- Body of a 24 V, 250 W brushless wheel motor; carries the stator and the front rotor bearing.
- Datum: the reducer's rear face, z = 0, with z running away from it.
- Reducer: 96 mm across, pilot bore 40 mm and 2 deep, four M4 threads on an 86 circle, 45° off the vertical.
- Bearing 6000 (10 × 26 × 8), rear face at z 10.
- Stator: 76 mm across, z 20 to 45, glued in. Windings and sensor board reach from z 13 to 54, within 66 mm.
- End shield seats at z 58 with a 76 mm spigot, 3 long. The M4 screws run through from behind it.
- A 7 mm lead leaves upwards in a rubber sleeve that needs a 9.5 mm hole.
- Torque 1.4 Nm at peak; the stator's heat must get out.
- Splashed in cleaning. Quantity: 600 a year.

Bearing, stator and both pilots must share one axis, so this is a turned piece. I use 6061 bar, which also carries the stator's heat outwards.

The outside is a plain 96 mm cylinder, 58 mm long, flush with the reducer. A 1.5 mm pilot centres it there. The reducer's bore is 2 mm deep: a 2 mm pilot would have no room at its end, and one slightly too long would bottom and hold the faces apart. This one leaves 0.5 mm. The bore steps outwards from the front: 22 mm as a shoulder for the bearing, 26 mm for its seat, 72 mm around the windings and 76 mm from z = 20. That last step stops the stator, and the same bore takes the end shield's spigot, so both are centred by one cut.

The 10 mm wall has room for the four 4.5 mm screw holes, with 2.75 mm of metal on either side. The lead's hole sits at z = 50. Stator and spigot leave 10 mm between them, and the 9.5 mm hole just fits. The outside is anodised against cleaning water. That stops corrosion but seals nothing: the joints with the reducer and the end shield are bare metal faces, through which water can creep to the bearing and the windings. So I have both closed with a thin bead of flange sealant at assembly. It is laid inside the ring of screw holes, because water can also come in along the screws. At the end shield the bore's chamfer leaves 2.25 mm of face for it. Whoever opens the motor must clean the faces and lay new beads.

CAD program (CadQuery, mm):

```python
"""Motor housing."""

import cadquery as cq

CLEAR = {2: 2.4, 3: 3.4, 4: 4.5, 5: 5.5, 6: 6.6, 8: 9.0}
BEARINGS = {"6003": (17, 35, 10), "6000": (10, 26, 8), "6002": (15, 32, 9), "608": (8, 22, 7), "3200": (10, 30, 14)}
EDGE = 0.5
DRIVE_D = 96
TIE_PCD = 86
MOTOR_PILOT = 40
PILOT_L = 1.5  # the reducer's bore is 2 deep, so that the faces meet first
MOTOR_L = 58
MOTOR_WALL = 10
STATOR_D = 76
STATOR_AT = 20
MOTOR_LEAD = 50
LEAD_SLEEVE_D = 9.5


def make_motor_housing():
    _, seat, width = BEARINGS["6000"]
    pilot_r = (MOTOR_PILOT - 0.04) / 2
    housing = (
        cq.Workplane("XZ")
        .polyline([
            # outside, upwards
            (pilot_r - EDGE, -PILOT_L),
            (pilot_r, -PILOT_L + EDGE),
            (pilot_r, 0),
            (DRIVE_D / 2 - 1, 0),
            (DRIVE_D / 2, 1),
            (DRIVE_D / 2, MOTOR_L - 1),
            (DRIVE_D / 2 - 1, MOTOR_L),
            # inside, downwards
            (STATOR_D / 2 + EDGE, MOTOR_L),
            (STATOR_D / 2, MOTOR_L - EDGE),
            (STATOR_D / 2, STATOR_AT),
            (STATOR_D / 2 - 2, STATOR_AT),
            (STATOR_D / 2 - 2, MOTOR_WALL),
            (seat / 2 + EDGE, MOTOR_WALL),
            (seat / 2, MOTOR_WALL - EDGE),
            (seat / 2, MOTOR_WALL - width),
            (11, MOTOR_WALL - width),
            (11, -PILOT_L),
        ])
        .close()
        .revolve(360, (0, 0, 0), (0, 1, 0))
    )
    # at assembly, flange sealant goes on both end faces inside this ring
    tie_holes = (
        cq.Workplane("XY")
        .polarArray(TIE_PCD / 2, 45, 360, 4)
        .circle(CLEAR[4] / 2)
        .extrude(MOTOR_L)
    )
    lead_hole = (
        cq.Workplane("XZ", origin=(0, DRIVE_D / 2, MOTOR_LEAD))
        .circle(LEAD_SLEEVE_D / 2)
        .extrude(12)
    )
    return housing.cut(tie_holes).cut(lead_hole)


result = make_motor_housing()
```
